A castor's pressed steel fork is joined for good to its mounting plate by four rivets; design the rivet. Take the plate's lower face at the hole as datum.

- It passes through two sheets, 4 mm in all, with 5.1 mm holes.
- Below the datum is a pocket only 2 mm deep, closed by the trolley. The nearest pocket wall is 7.5 mm from the rivet's axis.
- Above the fork, the flat land reaches 5.5 mm from the axis. A press tool can reach in there before the wheel is fitted.
- Worst pull on one rivet: 600 N, when the wheel is pushed sideways. The castor's weight does not load it.
- Damp indoor floors.
- 400,000 a year.

With a closed pocket on one side and open access on the other, the finished head goes below and the tail is set from above. The head is flat, 9.5 mm across and 1.5 mm high, which leaves 0.5 mm to the trolley.

A solid tail would need a heavy blow on thin sheet. I give it a 3 mm bore instead, so that a press can roll it over to 8 mm across and 1.3 mm high, inside the flat land. The 5 mm shank fits its hole closely. At the hollow section 600 N acts on 12.6 mm², or 48 MPa, which soft steel carries easily.

C10C wire is cold headed in two blows, which suits 400,000 pieces a year, and so soft a steel lets the tail roll over. The rivets are zinc plated before setting.

The part in FreeCAD (millimetres):

```python
"""Rivet. As set: the flat head lies under the plate, and the hollow tail is rolled over on the fork."""

import FreeCAD as App
import Part
from FreeCAD import Vector

SHEET = 2  # plate and fork
RIVET_D = 5
RIVET_BORE = 3
RIVET_GRIP = 2 * SHEET
RIVET_HEAD_D, RIVET_HEAD_H = 9.5, 1.5
CLINCH_D, CLINCH_H = 8, 1.3

head = Part.makeCylinder(RIVET_HEAD_D / 2, RIVET_HEAD_H, Vector(0, 0, -RIVET_HEAD_H))
shank = Part.makeCylinder(RIVET_D / 2, RIVET_GRIP)
clinch = Part.makeCylinder(CLINCH_D / 2, CLINCH_H, Vector(0, 0, RIVET_GRIP))
bore = Part.makeCylinder(RIVET_BORE / 2, CLINCH_H, Vector(0, 0, RIVET_GRIP))

rivet = head.fuse(shank).fuse(clinch).cut(bore)
top_edges = [e for e in rivet.Edges if e.BoundBox.ZMin > RIVET_GRIP + CLINCH_H / 2]
rivet = rivet.makeFillet(0.9 * CLINCH_H, top_edges)

result = rivet
Part.show(result)
```
